- Closes one end of a fixed tilt barrel and holds the bearing on which a camera head tilts.
- Datum: the barrel's end face, on the tilt axis; into the barrel is positive.
- Barrel: 112 mm outside, bored to 100 mm for the first 14 mm. Four radial M4 screws come through its wall at 7 mm.
- Bearing: 25 × 47 × 12 mm, from −6 to +6 mm, put in from outside. Its inner ring turns with the head.
- A cable runs from the barrel through the bearing's hollow journal.
- Outside, a balance weight swings round the axis at a radius of 58 mm and comes as near as −6 mm.
- Load: 1 kN across the axis, in a shock.
- Outdoors.
- 25 a year.

The swinging weight decides the outside. The cap may stand 6 mm proud, but must stay within a 58 mm radius. I match the barrel's 112 mm, which leaves 2 mm.

The bearing's 12 mm seat starts at the outer face and lies half in the flange and half in the spigot. A lip with a 41 mm bore stops the outer ring and clears the inner one. Its inside edge has a 3 mm chamfer, so the cable doesn't rub on a corner.

The spigot is 99.94 mm across and 13 mm deep: a close fit that keeps the bearing in line, 1 mm short of the bore's end. The four M4 threads run 9 mm in from its side, so no screw head stands on its outer face. Turned from aluminium 6061, with a press fit for the bearing.

CAD program (FreeCAD, mm):

```python
"""Barrel cap."""

import FreeCAD as App
import Part
from FreeCAD import Vector

X = Vector(1, 0, 0)
Z = Vector(0, 0, 1)
PITCH = {3: 0.5, 4: 0.7, 5: 0.8, 6: 1, 8: 1.25, 10: 1.5, 12: 1.75, 16: 2}  # ISO coarse threads
CORE = {3: 2.5, 4: 3.3, 5: 4.2, 6: 5, 8: 6.8, 10: 8.5, 12: 10.2, 16: 14}  # tap drills
TIGHT = 0.02  # interference of a bearing's ring: N7 in a bore, m5 on a shaft
SHORT_THREAD = 9
BARREL_D = 112
RADIAL = (45, 135, 225, 315)
CARTRIDGE_BORE = 100
CAP_T = 6
CAP_SCREW = 7


def profile(*corners):
    """Radius and height round a turned section, from corners given as diameter, height and chamfer."""
    points, out = [Vector(c[0] / 2, 0, c[1]) for c in corners], []
    for k, corner in enumerate(corners):
        if len(corner) > 2:
            for near in (points[k - 1], points[(k + 1) % len(points)]):
                out.append(points[k] + (near - points[k]).normalize() * corner[2])
        else:
            out.append(points[k])
    return out


def spin(section):
    face = Part.Face(Part.makePolygon(section + [section[0]]))
    return face.revolve(Vector(0, 0, 0), Z, 360)


def tapped_hole(point, way, d, depth):
    """A blind tapped hole from the point that way, with its tap drill running on."""
    core, floor = CORE[d] / 2, depth + 3 * PITCH[d]
    tool = spin([
        Vector(0, 0, -0.5),
        Vector(d / 2, 0, -0.5),
        Vector(d / 2, 0, depth),
        Vector(core, 0, depth),
        Vector(core, 0, floor),
        Vector(0, 0, floor + 0.6 * core),
    ])
    tool.Placement = App.Placement(point, App.Rotation(Z, way))
    return tool


def rays(d, z, angles=RADIAL):
    """Point and outward way of each radial screw on that diameter."""
    turns = [App.Rotation(Z, a) for a in angles]
    return [(turn.multVec(Vector(d / 2, 0, z)), turn.multVec(X)) for turn in turns]


BARREL_CAP = profile(
    (47 - TIGHT, -CAP_T, 0.6),
    (BARREL_D, -CAP_T, 1.5),
    (BARREL_D, 0),
    (CARTRIDGE_BORE - 0.06, 0),
    (CARTRIDGE_BORE - 0.06, 13, 0.8),
    (41, 13, 3),
    (41, 12 - CAP_T),
    (47 - TIGHT, 12 - CAP_T),
)

cap = spin(BARREL_CAP)
for point, way in rays(CARTRIDGE_BORE, CAP_SCREW):
    cap = cap.cut(tapped_hole(point, way * -1, 4, SHORT_THREAD))

result = cap
Part.show(result)
```
